- Front and side walls of a fume extractor's cabinet; 3,000 a year, dry rooms.
- Datum: cabinet centre at floor level (x across, y back, z up), mm.
- Base tray: floor z 41.2, rim inside 467.6 x 267.6, screws at (±224, ±35), rails at |x| 176 to 216.
- Lid: underside z 493.8, same rim.
- Rear panel's outer face y 133; fan deck's top z 207.
- Filter case, rim 412 x 218, is lifted out by its ends past the display's cover (19 behind the front face, its screw heads at x ±80 21.6) and handles (22 behind the sides).
- Front: window 86 x 35 at z 384; 16 mm key holes at x ±11.5, ±34.5, z 339; 5.5 mm lamp hole at (23, 357); posts at (±23, 324), (±62, 404), (±80, 362).
- Sides: handles 120 x 36, round-ended, at z 340, 100 N each; latches at y ±50, rivets at z 411 and 423, 200 N each.

Three walls that carry lid, fan and filter are best made as one sheet: the two front corners become bends and need no seam. I use 1.21 mm DC01 steel, laser-cut, with the lips bent first and the corners last. It is powder-coated after welding.

The outside is 466 x 266 mm, which leaves 0.8 mm a side inside both rims. The top lips seat the lid and also lead the filter case. At the front the lip is 22 mm deep, just past the screw heads on the display's cover; at the sides it is 23, just past the handles. A front lip of 20 mm would clear the cover but end 1.6 mm short of its two screw heads, and a case lowered along it could catch on them. At 22 mm it still leaves 2 mm to the case's rim. A 100 mm gap in each side lip lets the fingers in to grip the case.

The foot lips are 16 mm deep. The front one is only 350 mm long, so it ends between the tray's rails. Openings for window, keys, lamp and handles are 0.3 mm larger a side, for the cut and the coat.

The model, in CadQuery:

```python
"""Shell."""

import math

import cadquery as cq

WIDTH, HEIGHT, CASTOR_H = 470, 495, 40
DEPTH = 270
SHEET = 1.21
BEND_R = 1.5
CORNER = BEND_R + SHEET
LIP = 16
FRONT_LIP, SIDE_LIP = 22, 23  # the lid's seat; they lead the filter case past the display cover's screws and the handles
SHELL_W, SHELL_D = WIDTH - 4, DEPTH - 4
SHELL_Z, SHELL_TOP = CASTOR_H + SHEET, HEIGHT - SHEET
SHELL_H, SHELL_MID = SHELL_TOP - SHELL_Z, (SHELL_TOP + SHELL_Z) / 2
NUT_HOLE = 5.4
STANDOFF_HOLE = 4.2
RIVET_HOLE = 3.3
PLAY = 0.3  # a side, for the cut and the coat round what is fitted into a wall
SCREW_IN = 9  # from a wall to the screws in its flange
BASE_SCREWS = [(x * (SHELL_W / 2 - SCREW_IN), y * 35) for x in (-1, 1) for y in (-1, 1)]
RAIL = (40, SHELL_D - 6)
RAIL_X = SHELL_W / 2 - LIP - 1 - RAIL[0] / 2
FOOT_LIP = (LIP, 2 * RAIL_X - RAIL[0] - 2)  # of the front and rear walls, between the rails
HANDLE_Z = 340
HANDLE = (120, 36)
FINGER_GAP = 100  # in the top flanges, to grip the filter case by its rim
LATCH_Y = 50
LATCH_Z = HEIGHT - 58
LATCH_RIVETS = (-14, -26)
WINDOW, WINDOW_Z = (86, 35), 384
KEY_PITCH = 23
KEY_Z = 339
KEY_HOLE = 16
KEYS = [((k - 1.5) * KEY_PITCH, KEY_Z) for k in range(4)]
LAMP, LAMP_HOLE = (KEY_PITCH, 357), 5.5
DISPLAY_Z = 362
DISPLAY_SCREWS = [(-KEY_PITCH, -38), (KEY_PITCH, -38), (-62, 42), (62, 42)]
COVER_SCREWS = [(-80, 0), (80, 0)]


def lip(plane, x, y, end, depth, span):
    """The inner flange at a wall's top (end = 1) or foot (-1)."""
    c = math.sqrt(0.5)
    return (
        cq.Workplane(plane, origin=(x, y, SHELL_MID + end * (SHELL_H / 2 - CORNER)))
        .moveTo(0, 0)
        .threePointArc((CORNER * (1 - c), end * CORNER * c), (CORNER, end * CORNER))
        .lineTo(depth, end * CORNER)
        .lineTo(depth, end * BEND_R)
        .lineTo(CORNER, end * BEND_R)
        .threePointArc((CORNER - BEND_R * c, end * BEND_R * c), (SHEET, 0))
        .close()
        .extrude(span / 2, both=True)
    )


# the front, bent back at both sides
height = SHELL_H - 2 * CORNER
inside = (
    cq.Workplane("XY", origin=(0, SHEET, SHELL_MID))
    .box(SHELL_W - 2 * SHEET, SHELL_D, height)
    .edges("|Z and <Y")
    .fillet(BEND_R)
)
part = (
    cq.Workplane("XY", origin=(0, 0, SHELL_MID))
    .box(SHELL_W, SHELL_D, height)
    .edges("|Z and <Y")
    .fillet(CORNER)
    .cut(inside)
)

# the lips of the front and of the sides
part = part.union(lip("YZ", 0, -SHELL_D / 2, 1, FRONT_LIP, SHELL_W - 2 * SIDE_LIP - 2))
part = part.union(lip("YZ", 0, -SHELL_D / 2, -1, *FOOT_LIP))
for end, depth, rear in ((1, SIDE_LIP, FRONT_LIP), (-1, LIP, LIP)):
    side_lip = lip("XZ", -SHELL_W / 2, -(rear - CORNER + 2) / 2, end, depth, SHELL_D - rear - CORNER - 2)
    part = part.union(side_lip).union(side_lip.mirror("YZ"))

# display window, keys, lamp and screws
front = cq.Workplane("XZ", origin=(0, -SHELL_D / 2, 0))
window = (
    front.center(0, WINDOW_Z)
    .rect(WINDOW[0] + 2 * PLAY, WINDOW[1] + 2 * PLAY)
    .extrude(-SHEET)
    .edges("|Y")
    .fillet(1)
)
keys = front.pushPoints(KEYS).circle(KEY_HOLE / 2 + PLAY).extrude(-SHEET)
lamp = front.pushPoints([LAMP]).circle(LAMP_HOLE / 2 + PLAY).extrude(-SHEET)
standoffs = (
    front.center(0, DISPLAY_Z)
    .pushPoints(DISPLAY_SCREWS + COVER_SCREWS)
    .circle(STANDOFF_HOLE / 2)
    .extrude(-SHEET)
)
part = part.cut(window).cut(keys).cut(lamp).cut(standoffs)

# handles and latches, through both sides
handles = (
    cq.Workplane("YZ")
    .center(0, HANDLE_Z)
    .slot2D(HANDLE[0] + 2 * PLAY, HANDLE[1] + 2 * PLAY)
    .extrude(WIDTH / 2, both=True)
)
rivets = (
    cq.Workplane("YZ")
    .pushPoints([(x, LATCH_Z + y) for x in (-LATCH_Y, LATCH_Y) for y in LATCH_RIVETS])
    .circle(RIVET_HOLE / 2)
    .extrude(WIDTH / 2, both=True)
)
part = part.cut(handles).cut(rivets)

finger_gap = cq.Workplane("XY", origin=(0, 0, SHELL_TOP - CORNER)).box(
    WIDTH, FINGER_GAP, CORNER, centered=(True, True, False)
)
base_holes = (
    cq.Workplane("XY", origin=(0, 0, SHELL_Z))
    .pushPoints(BASE_SCREWS)
    .circle(NUT_HOLE / 2)
    .extrude(2 * SHEET, both=True)
)
result = part.cut(finger_gap).cut(base_holes)
```
